This bar closes the left narrow side of a flat vacuum housing and guides the gate carriage. It stands between two 4.76 mm walls, 25.4 mm apart, and ends with them 532.5 mm above its foot. A floor bar 7.94 mm high butts against its inner face at the foot; a rebate 1 mm deep runs along the floor bar's upper rear edge, from 4.76 mm above the foot upward. Two rollers, 24 mm in diameter and 8 mm wide, run along it. They lie 1.5 to 9.5 mm in front of the housing's mid-plane, reach 1.6 mm past the bar's inner face, and enter from the top. Their lowest centre is 21.8 mm above the foot. One roller may press with 1.15 kN if the gate jams near the top. The rear wall goes on last and can be welded only from outside, yet no gap may stay open to the ultra-high vacuum. The top is part of a lapped gasket face. Bakes reach 250 °C with the gate open and 200 °C with it shut; 400 are needed a year.

Width and length are set by the walls, so I saw the bar from 25.4 × 7.94 mm flat stock in 304, which welds to the housing without trouble.

The rollers need a track in the inner face. It is 2 mm deep, which leaves 0.4 mm under the roller, and 8.4 mm wide, for 0.2 mm play on each side. Behind it 5.9 mm of metal remains. The track ends blind 2 mm above the floor bar, so it never cuts the seam there. At the top it flares by 1.5 mm a side over the last 10 mm, to catch the rollers as the carriage is lowered in.

The rear wall would leave a lap behind its weld. A rebate 1 mm deep and 3.18 mm wide along the inner rear edge opens that lap, and leaves 4.76 mm of seat, which a weld from outside can penetrate fully. The top is faced and lapped after welding, together with its neighbours.

CAD program (FreeCAD, mm):

```python
"""Left side bar."""

import FreeCAD as App
import Part
from FreeCAD import Vector

BODY_BOTTOM = 2.5
BODY_TOP = 535
WALL_T = 4.76
ROOM = 25.4
BAR_T = 7.94
TRACK_DEEP = 2
TRACK_PLAY = 0.2
TRACK_END = 2
TRACK_FLARE = (1.5, 10)
REBATE_W, REBATE_DEEP = BAR_T - WALL_T, 1  # opens the lap under the rear wall, as far as its weld reaches
CARRIAGE_T = 7.6
EAR_T = 4.3
ROLLER_W = 8
AXLE_COLLAR = (11, 1)
EAR_Y = CARRIAGE_T / 2 - EAR_T
ROLLER_Y = EAR_Y - AXLE_COLLAR[1]


def track():
    """Corners (y, z) of a roller track, from its blind end above the floor to its flared mouth"""
    middle, half, top, (flare, run) = ROLLER_Y - ROLLER_W / 2, ROLLER_W / 2 + TRACK_PLAY, BODY_TOP - BODY_BOTTOM, TRACK_FLARE
    flank = [(half, BAR_T + TRACK_END), (half, top - run), (half + 2 * flare, top + run)]
    return [(middle + y, z) for y, z in flank] + [(middle - y, z) for y, z in flank[::-1]]


def rebate(hand):
    """Corners (z, x) of a side bar's rebate, which ends with that of the floor bar"""
    low, high = BAR_T - REBATE_W, BODY_TOP - BODY_BOTTOM + BAR_T
    return [(low, hand * REBATE_W), (low, -hand * BAR_T), (high, -hand * BAR_T), (high, hand * REBATE_W)]


hand = -1

bar = Part.makeBox(BAR_T, ROOM, BODY_TOP - BODY_BOTTOM, Vector((hand - 1) * BAR_T / 2, -ROOM / 2, 0))

points = [Vector(-TRACK_DEEP, y, z) for y, z in track()]
way = Part.Face(Part.makePolygon(points + points[:1])).extrude(Vector(2 * TRACK_DEEP, 0, 0))
way = way.makeFillet(4, [e for e in way.Edges
                         if abs(e.CenterOfMass.x) < 0.01 and e.CenterOfMass.z < BAR_T + TRACK_END + 0.01])
bar = bar.cut(way)

points = [Vector(x, ROOM / 2 - REBATE_DEEP, z) for z, x in rebate(hand)]
lap = Part.Face(Part.makePolygon(points + points[:1])).extrude(Vector(0, 2 * REBATE_DEEP, 0))
lap = lap.makeFillet(3, [e for e in lap.Edges if abs(e.CenterOfMass.y - ROOM / 2) < 0.01])
bar = bar.cut(lap)

result = bar.removeSplitter()
Part.show(result)
```
